This plug makes the pressure drop that works a nitrogen flow switch near room pressure. It sits in a plastic piston that runs in a 10 mm bore, and the piston must start to move at about 6 l/min, when the drop overcomes 0.23 N of spring. The plug's seat in the piston is 6.1 mm across; a loose ring magnet with a 3 mm hole lies at its bottom and leaves 4.5 mm of depth. The plug must hold the magnet in for good and stay below the piston's rim, which strikes a stop. Normal flow is 13 l/min of clean, dry gas. 100 are needed a year.

A force of 0.23 N on a 78.5 mm² piston means a drop of 29 mbar. At 6 l/min a 1.5 mm hole, with a flow factor of 0.8, gives a speed of 0.0001 / (0.8 × 1.77 × 10⁻⁶) = 71 m/s, and ½ × 1.16 × 71² = 2.9 kPa, just that drop. The real switching point is still to be tested.

The hole's edges stay sharp, because rounding would let more gas through and shift the switching flow.

The plug is 6.2 mm across, 0.1 mm over its seat, so it holds by the press fit alone and needs no glue in the gas. Chamfers of 0.3 mm let it enter the plastic without shaving it. At 4 mm long it stays 0.5 mm under the rim. It is turned and drilled from 316L bar in one go, so the hole runs true.

The model, in OpenSCAD:

```openscad
// Flow orifice. Pressed into the piston, it shuts the magnet in.

$fn = 96;

FLOW_MAGNET_SEAT = 6.1;
FLOW_ORIFICE = 1.5;
FLOW_ORIFICE_L = 4;
CHAMFER = 0.3;

eps = 0.01;

// Upright rod with both rims chamfered by c.
module chamfered_rod(d, z0, z1, c) {
    r = d / 2;
    rotate_extrude()
        polygon([
            [0, z0],
            [r - c, z0],
            [r, z0 + c],
            [r, z1 - c],
            [r - c, z1],
            [0, z1]
        ]);
}

module hole(d, z0, z1) {
    translate([0, 0, z0 - eps])
        cylinder(d = d, h = z1 - z0 + 2 * eps);
}

difference() {
    chamfered_rod(FLOW_MAGNET_SEAT + 0.1, 0, FLOW_ORIFICE_L, CHAMFER);
    hole(FLOW_ORIFICE, 0, FLOW_ORIFICE_L);
}
```
